Three planet gears roll inside this fixed ring, which is also the middle of a reducer's body, open to dust and splashes. From its front face, the planets (27 teeth, module 0.6, 20 degrees, centres 13.5 off the axis) run from 4 to 14; an aluminium housing meets it at 0 and another at 22, both 60 mm round, each with a 46 mm spigot 3.2 long that carries an O-ring, and the front one is held by eight M4 screws on a 53 circle, 10 degrees either side of four corners at 45 degrees, entering 10 mm, the rear one by four on the same circle at 20, 110, 200 and 290 degrees, entering 8 mm. The planets put 25.6 N m on it at peak in either direction, with 0.024 mm of backlash in each mesh, and the 3,000 made each year come from a shop without a tooth grinder.

The planets' pitch radius is 8.1, so the ring's is 13.5 + 8.1 = 21.6, which gives 72 teeth.

It is turned from hollow 42CrMo4 bar and broached. The broach must run right through, so the 46 mm recesses at both ends are wider than the 44.7 mm tooth roots. Each recess is 3.5 deep and leaves 0.3 in front of the spigot. Full teeth remain from 4 to 18, covering the planets, and their ends are chamfered so that the planets slide in.

Nitriding hardens the flanks without a quench, so they need no grinding. Only the recesses are ground, as they centre both housings and seal on the O-rings. Nickel plating guards the bare outside.

The threads are 12 deep in holes drilled to 15. From both ends these overlap within 22 mm, but the 15 degrees between nearest screws keeps their centres 6.9 mm apart.

CAD program (FreeCAD, mm):

```python
"""Ring gear."""

import math

import FreeCAD as App
import Part
from FreeCAD import Vector

EDGE, LEAD = 0.3, 0.5
DRILL_POINT = 140
FRAME = 60
MOUNT_ANGLES = range(45, 360, 90)
RING_L = 22
SPIGOT_D = 46
STEP_L = 3.5
M4 = 4
M4_CORE = 3.3
THREAD_L, CORE_L = 12, 15
SCREW_CIRCLE = 53
PAIR_ANGLE = 10
FRONT_ANGLES = [corner + side * PAIR_ANGLE for corner in MOUNT_ANGLES for side in (-1, 1)]
REAR_ANGLES = range(20, 360, 90)
MODULE, PRESSURE_ANGLE = 0.6, 20
BACKLASH = 0.04 * MODULE
SUN_TEETH = 18
PLANET_TEETH = 27
RING_TEETH = SUN_TEETH + 2 * PLANET_TEETH
RING_BORE = MODULE * (RING_TEETH - 2)

ORIGIN, X_AXIS, Y_AXIS, Z_AXIS = Vector(0, 0, 0), Vector(1, 0, 0), Vector(0, 1, 0), Vector(0, 0, 1)


def polar(radius, angle, z=0):
    return Vector(radius * math.cos(math.radians(angle)), radius * math.sin(math.radians(angle)), z)


def point_length(d, angle=DRILL_POINT):
    return d / 2 / math.tan(math.radians(angle / 2))


def turned(*corners):
    """The solid of a (diameter, z) outline, revolved about z."""
    points = [Vector(d / 2, 0, z) for d, z in corners]
    half = Part.Face(Part.makePolygon(points + points[:1]))
    return half.revolve(ORIGIN, Z_AXIS, 360)


def tapped_hole(d, core):
    """A blind thread and its drilled core, from z = 0 down."""
    return turned((0, 0), (d, 0), (d, -THREAD_L), (core, -THREAD_L), (core, -CORE_L),
                  (0, -CORE_L - point_length(core)))


def bolt_circle(d, angles, z):
    return [polar(d / 2, angle, z) for angle in angles]


def gear_outline(teeth):
    """The involute gaps of an internal gear, one on +x. Each gear gives half the backlash."""
    pitch = MODULE * teeth / 2
    base = pitch * math.cos(math.radians(PRESSURE_ANGLE))
    inner = pitch - MODULE
    outer = inner + 2.25 * MODULE
    thickness = math.pi * MODULE / 2 + BACKLASH / 2
    root = 0.3 * MODULE

    def involute(r):
        return math.tan(math.acos(base / r)) - math.acos(base / r)

    radii = [inner + (outer - inner) * (k / 5) ** 1.5 for k in range(6)]
    angles = [math.degrees(thickness / 2 / pitch + involute(pitch) - involute(r)) for r in radii]
    foot = angles[0]
    flank = Part.BSplineCurve()
    flank.interpolate([polar(r, angle) for r, angle in zip(radii, angles)])
    flank_edge = flank.toShape()

    # the root fillet touches the flank where its centre is one fillet radius inside the outer circle
    low, high = flank.FirstParameter, flank.LastParameter
    for _ in range(50):
        u = (low + high) / 2
        start, along = flank.value(u), flank_edge.tangentAt(u)
        centre = start + Vector(along.y, -along.x, 0) * root
        if centre.Length < outer - root:
            low = u
        else:
            high = u
    end = centre * (outer / centre.Length)
    middle = centre + (start + end - centre * 2).normalize() * root

    side = flank.toShape(flank.FirstParameter, u)
    fillet = Part.Arc(start, middle, end).toShape()
    gap = [
        side.mirror(ORIGIN, Y_AXIS),
        fillet.mirror(ORIGIN, Y_AXIS),
        Part.Arc(Vector(end.x, -end.y, 0), Vector(outer, 0, 0), end).toShape(),
        fillet,
        side,
        Part.Arc(polar(inner, foot), polar(inner, 180 / teeth), polar(inner, 360 / teeth - foot)).toShape(),
    ]
    edges = [edge.rotated(ORIGIN, Z_AXIS, 360 * k / teeth) for k in range(teeth) for edge in gap]
    return Part.Face(Part.Wire(edges))


thread, mouth = tapped_hole(M4, M4_CORE), SPIGOT_D + 2 * EDGE
front = [(0, STEP_L + 2 * LEAD), (RING_BORE - 2 * LEAD, STEP_L + 2 * LEAD), (RING_BORE + 2 * LEAD, STEP_L),
         (SPIGOT_D, STEP_L), (SPIGOT_D, LEAD), (mouth, 0), (FRAME - 2 * EDGE, 0), (FRAME, EDGE)]
ring = turned(*front, *[(d, RING_L - z) for d, z in reversed(front)])
ring = ring.cut(gear_outline(RING_TEETH).extrude(Vector(0, 0, RING_L)))

front_thread = thread.rotated(ORIGIN, X_AXIS, 180)
holes = [front_thread.translated(spot) for spot in bolt_circle(SCREW_CIRCLE, FRONT_ANGLES, 0)]
holes += [thread.translated(spot) for spot in bolt_circle(SCREW_CIRCLE, REAR_ANGLES, RING_L)]

result = ring.cut(holes)
Part.show(result)
```
